- Job: the clear cover of an oil-filled compass capsule, which also carries the mark that bearings are read against.
- Datum: centre of the cup's rim plane, z up; the user sights along −y.
- Cup: copolyester, bore radius 20, rim out to radius 21.1. A notch in the bore at +y is 2.05 wide, 0.7 deep, and reaches radius 20.35.
- Dial below: scales from radius 14.4 to 18.9. Its hub stands 1.25 below the rim plane, and at full tilt the card's edge comes to 0.7 below it.
- Above: a turning window with a bulge 1.6 over the rim plane. Keep within radius 21.3: the welded capsule goes into the case from below, through a bore that narrows to radius 21.35.
- About 10 ml of thin oil goes in through this part after it is fitted, at 15 °C, and must stay in from −30 to +50 °C.
- The mark may be no more than 0.1° off the notch.
- Yearly need: 200,000.

The cover must be clear and must seal to copolyester for good, so it is moulded in clear copolyester in a polished tool and welded ultrasonically. A ridge 0.3 mm high at radius 20.7 melts into the cup's rim.

A spigot 0.5 mm deep centres the disc in the bore and stays above the tilted card. With the 1 mm flange it makes the disc 1.5 mm thick, and the top face is 0.6 below the window's bulge. A key 2 mm wide fits the 2.05 notch: 0.025 at radius 20 is 0.07°. But the spigot, radius 19.95 at the rim, can also slip 0.05 sideways in the bore, so with this key alone the disc can turn by 0.075 at radius 20, which is 0.21°. The mark lies opposite the key, where slip and turn add up to 0.1 sideways, or 0.4° on the scales, and the mark misses its 0.1°. So there is a second key at −y, 3 wide, which also lets the disc in only one way round. The cup's designer is asked for a notch for it at −y, 3.03 wide, 0.7 deep and out to radius 20.35. The cup has none there yet, and without it this key lands on the rim and the disc can't seat, so the disc must not be made before the cup has this notch. With it, the two keys hold the mark within 0.016 sideways at radius 14.4, where the scales begin, which is 0.07°; with the new notch moulded 0.02 too wide, it is still within 0.1°.

The index is a groove 0.25 wide and 0.2 deep, from radius 9 to 19 along −y, so it crosses both scales. Lying in the sighting plane, it reads true from a slanting eye.

The fill hole is a cone, Ø1 at the bottom and 8° a side, so that a plug wedges in it before welding. It sits at radius 18.7 on the far side from the index.

CAD program (CadQuery, mm):

```python
"""Capsule top."""

import cadquery as cq

KEY_W, INDEX_KEY_W = 2, 3  # at +y, and at -y by the index
LINE_DEPTH = 0.2
CUP_BORE_R = 20
TOP_R, TOP_T, SPIGOT_H, INDEX_R, INDEX_L, INDEX_W = 21.1, 1, 0.5, 14, 10, 0.25
TOP_KEY_R, WELD_R, WELD_H = 20.3, 20.7, 0.3
PLUG_D, PLUG_TAPER, PLUG_PROUD, PLUG_R, PLUG_ANGLE = 1, 8, 0.3, 18.7, 51


def turned(*corners):
    """A solid of revolution about z from corners (radius, z)."""
    return cq.Workplane("XZ").polyline(corners).close().revolve(360, (0, 0), (0, 1))


# a cone that wedges in its seat, and is welded there ultrasonically
fill_plug = (
    cq.Workplane("XY", origin=(0, 0, -SPIGOT_H))
    .polarArray(PLUG_R, PLUG_ANGLE, 360, 1)
    .circle(PLUG_D / 2)
    .extrude(SPIGOT_H + TOP_T + PLUG_PROUD, taper=-PLUG_TAPER)
)

top = turned((0, -SPIGOT_H), (CUP_BORE_R - 0.1, -SPIGOT_H), (CUP_BORE_R - 0.05, 0), (WELD_R - WELD_H / 2, 0), (WELD_R, -WELD_H), (WELD_R + WELD_H / 2, 0),
             (TOP_R, 0), (TOP_R, TOP_T), (0, TOP_T))

# two keys that keep the index on the sight line
for side, width in ((1, KEY_W), (-1, INDEX_KEY_W)):
    key = cq.Workplane("XY", origin=(0, side * (TOP_KEY_R - TOP_T / 2), -SPIGOT_H)).box(
        width, TOP_T, SPIGOT_H, centered=(True, True, False)
    )
    top = top.union(key)

top = top.cut(fill_plug)  # tapered fill hole

# index line
index_line = cq.Workplane("XY", origin=(0, -INDEX_R, TOP_T - LINE_DEPTH)).box(
    INDEX_W, INDEX_L, LINE_DEPTH, centered=(True, True, False)
)
top = top.cut(index_line)

result = top
```
